- Carries 4 kg of robot electrics; slides out to the right. 300 a year.
- x from its middle, y from the deck's front edge (70 behind the robot's front), heights from the floor it slides on.
- Tracks: walls at y 83 and 517; 8 mm lips, underside 11 high.
- Front panel at x 275: M4 at y 215 and 385, height 24.5.
- Units on two M4 along y, as (x, y, pitch): drives (−225, −115, −5 and 105, 445, 110), controller (−175, 290, 92), relay (117, 290, 104), driver box (190, 275, 112), contactor (170, 150, 66), terminals (235, 150, 104), filter (235, 450, 76).
- Valve, M4: (−202.5 and −167.5, 371).
- Supplies, screwed from below: (−160, 150), M4, 150 × 50; (45, 150), M3, 105 × 77.
- Board on M3 standoffs: (10, 290), 130 × 70.
- Earth stud: (252, 270).
- Screws reach 7 below the units.

I make the plate its own drawer: 1.5 mm galvanised sheet, laser-cut and folded. Bare zinc lets the earth tag make contact without masking.

The long edges fold down as runners, which put the top face 10 mm above the floor, 1 mm under the tracks' lips. Below the sheet that leaves 8.5 mm. Screws that reach 7 mm below a unit end 5.5 mm under the sheet, so they don't scrape. Across the runners it measures 432 between walls 434 apart.

The right edge folds up 26 mm and takes the front panel's two screws. The left edge folds down and helps to carry the load. Both are cut short at the corners, to keep their bends off the runners' bends.

Holes of 5.4 mm take pressed-in M4 nuts, so the units on them come off from above. The supplies have threads of their own and get plain holes.

CAD program (build123d, mm):

```python
"""Electrical plate. z = 0 is the sheet's underside, 8.5 above the floor that it slides on.

TRAY_Z and the heights in DOOR_TRAY_SCREWS are from the bench, which is 26.5 below that floor.
"""

import math
from functools import cache
from typing import NamedTuple
from build123d import *

UP = (0, 0, 1)
LEFT = (-1, 0, 0)
SIDES = (-1, 1)
PITCH = {3: 0.5, 4: 0.7, 5: 0.8, 6: 1, 8: 1.25}
CLEARANCE = {3: 3.4, 4: 4.5, 5: 5.5, 6: 6.6, 8: 9}
COUNTERBORE = {3: (6, 3.5), 4: (8, 4.5), 5: (9.5, 5.5)}
CLINCH_HOLE, STANDOFF_HOLE = 5.4, 4.2
LEAD_IN = 0.3
SHEET = 1.5
FOOT_H = 25
TRAY_HALF, TRAY_Y, TRAY_LIFT, TRAY_FRONT_H = 275, (84, 516), 10, 26  # the plate is a drawer, which comes out to the right
TRAY_Z = FOOT_H + TRAY_LIFT
TRAY_EARTH_AT = (252, 270)
TRACK_LIP = 8
DOOR_TRAY_SCREWS = [(y, 51) for y in (215, 385)]
DRIVES_AT = [(-225 + 110 * k, 445) for k in range(4)]  # Z, X, Y1, Y2
CONTROLLER_AT, BOARD_AT, RELAY_AT, DRIVER_BOX_AT = (-175, 290), (10, 290), (117, 290), (190, 275)
MOTOR_SUPPLY_AT, LOGIC_SUPPLY_AT = (-160, 150), (45, 150)
CONTACTOR_AT, TERMINALS_AT, FILTER_AT, VALVE_AT = (170, 150), (235, 150), (235, 450), (-185, 362)
BOARD_L = 140
BOARD_W = 80
BOARD_INSET = 5
BOARD_HOLES = [(a * (BOARD_L / 2 - BOARD_INSET), b * (BOARD_W / 2 - BOARD_INSET)) for a in SIDES for b in SIDES]


class Bore(NamedTuple):
    """A drilled hole: plain, tap or ream. sink is a counterbore's diameter and depth."""

    kind: str
    at: tuple
    along: tuple
    d: float
    depth: float
    blind: bool = False
    sink: tuple = (0, 0)
    fine: float = 0

    @property
    def pitch(self):
        return self.fine or PITCH.get(self.d, 0)

    @property
    def pilot(self):
        """Diameter and depth of the drill that goes first."""
        if self.kind == "tap":
            return round(self.d - self.pitch + 0.01, 1), self.depth + 3 * self.pitch * self.blind
        if self.kind == "ream":
            return round(self.d - 0.2, 1), self.depth + 0.2 * self.blind
        return self.d, self.depth


def plain(d, along, depth, points):
    return [Bore("plain", p, along, d, depth) for p in points]


def clear(size, along, depth, points, sunk=False):
    """sunk is True for the usual counterbore, or its depth."""
    sink = COUNTERBORE[size] if sunk is True else (COUNTERBORE[size][0], sunk) if sunk else (0, 0)
    return [Bore("plain", p, along, CLEARANCE[size], depth, False, sink) for p in points]


def level(z, points):
    return [(x, y, z) for x, y in points]


def grid(x, y, dx, dy):
    return [(x + a * dx / 2, y + b * dy / 2) for a in SIDES for b in SIDES]


def facing(at, way):
    return Location(Plane(origin=at, z_dir=way))


@cache
def revolved(*outline):
    """A round body about z, from its half outline (r, z)."""
    with BuildPart() as body:
        with BuildSketch(Plane.XZ):
            Polygon(*outline, align=None)
        revolve(axis=Axis.Z)
    return body.part


def hollow(bore):
    """The room that a bore takes, from its mouth at z = 0 downward."""
    r, (pilot_d, pilot_depth) = bore.d / 2, bore.pilot
    if bore.sink[0]:
        mouth = [(bore.sink[0] / 2, 0), (bore.sink[0] / 2, -bore.sink[1]), (r, -bore.sink[1])]
    else:
        mouth = [(r, 0)] if bore.kind == "plain" else [(r + LEAD_IN, 0), (r, -LEAD_IN)]
    point = pilot_d / 2 / math.tan(math.radians(59))
    floor = [(pilot_d / 2, -bore.depth), (pilot_d / 2, -pilot_depth), (0, -pilot_depth - point)] if bore.blind else [(0, -bore.depth)]
    return revolved((0, 0), *mouth, (r, -bore.depth), *floor)


def drill(*patterns):
    add([facing(b.at, -Vector(b.along)) * hollow(b) for bores in patterns for b in bores], mode=Mode.SUBTRACT)


def rounded(plane, *corners):
    """A sketch through corners (u, v) or (u, v, radius)."""
    with BuildSketch(plane) as sketch:
        Polygon(*[c[:2] for c in corners], align=None)
        for u, v, radius in (c for c in corners if len(c) > 2):
            fillet(sketch.vertices().sort_by_distance((u, v, 0))[0], radius)
    return sketch.sketch


def inset(line, depth):
    """The line moved to its right by depth, with mitred corners."""
    points = [Vector(*p) for p in line]
    normals = [(b - a).normalized().cross(Vector(UP)) for a, b in zip(points, points[1:])]
    moved = [p + (m + n) * (depth / (1 + m.dot(n))) for p, m, n in zip(points, [normals[0], *normals], [*normals, normals[-1]])]
    return [(p.X, p.Y) for p in moved]


def folded(plane, outside, t=SHEET):
    """The section of a bent sheet from its outer line, which turns right at each bend."""
    inside = inset(outside, t)
    return rounded(plane, outside[0], *[(*p, 2 * t) for p in outside[1:-1]], outside[-1], inside[-1], *[(*p, t) for p in inside[-2:0:-1]], inside[0])


def ears(at, length, z=0):
    return [(at[0], at[1] + side * length / 2, z) for side in SIDES]


MOTOR_SUPPLY_HOLES = clear(4, UP, SHEET, level(0, grid(*MOTOR_SUPPLY_AT, 150, 50)))
LOGIC_SUPPLY_HOLES = clear(3, UP, SHEET, level(0, grid(*LOGIC_SUPPLY_AT, 105, 77)))
EAR_PITCH = {"drive": 110, "controller": 92, "driver box": 112, "contactor": 66, "terminals": 104, "filter": 76, "safety relay": 104}
EARED = [*[("drive", at) for at in DRIVES_AT], ("controller", CONTROLLER_AT), ("driver box", DRIVER_BOX_AT), ("contactor", CONTACTOR_AT), ("terminals", TERMINALS_AT), ("filter", FILTER_AT), ("safety relay", RELAY_AT)]
VALVE_SCREWS = ((-17.5, 9), (17.5, 9))
TRAY_NUTS = [*[p for kind, at in EARED for p in ears(at, EAR_PITCH[kind])], *[(VALVE_AT[0] + x, VALVE_AT[1] + y, 0) for x, y in VALVE_SCREWS]]
BOARD_POSTS = [(BOARD_AT[0] + x, BOARD_AT[1] + y) for x, y in BOARD_HOLES]


@cache
def make_electrical_plate():
    (front, rear), sole, relief = TRAY_Y, SHEET - TRAY_LIFT, 3 * SHEET
    with BuildPart() as plate:
        extrude(folded(Plane.YZ, ((front, sole), (front, SHEET), (rear, SHEET), (rear, sole))), amount=TRAY_HALF - relief, both=True)  # runners
        for end in (((-TRAY_HALF, sole), (-TRAY_HALF, SHEET), (0, SHEET)), ((TRAY_HALF, TRAY_FRONT_H), (TRAY_HALF, 0), (0, 0))):
            extrude(folded(Plane.XZ.offset(-(front + rear) / 2), end), amount=(rear - front) / 2 - relief - TRACK_LIP, both=True)
        drill(plain(CLINCH_HOLE, LEFT, SHEET, [(TRAY_HALF, y, z - TRAY_Z) for y, z in DOOR_TRAY_SCREWS]), plain(4, UP, SHEET, level(0, [TRAY_EARTH_AT])))
        drill(MOTOR_SUPPLY_HOLES, LOGIC_SUPPLY_HOLES, plain(CLINCH_HOLE, UP, SHEET, TRAY_NUTS), plain(STANDOFF_HOLE, UP, SHEET, level(0, BOARD_POSTS)))
    return plate.part


result = make_electrical_plate()
```
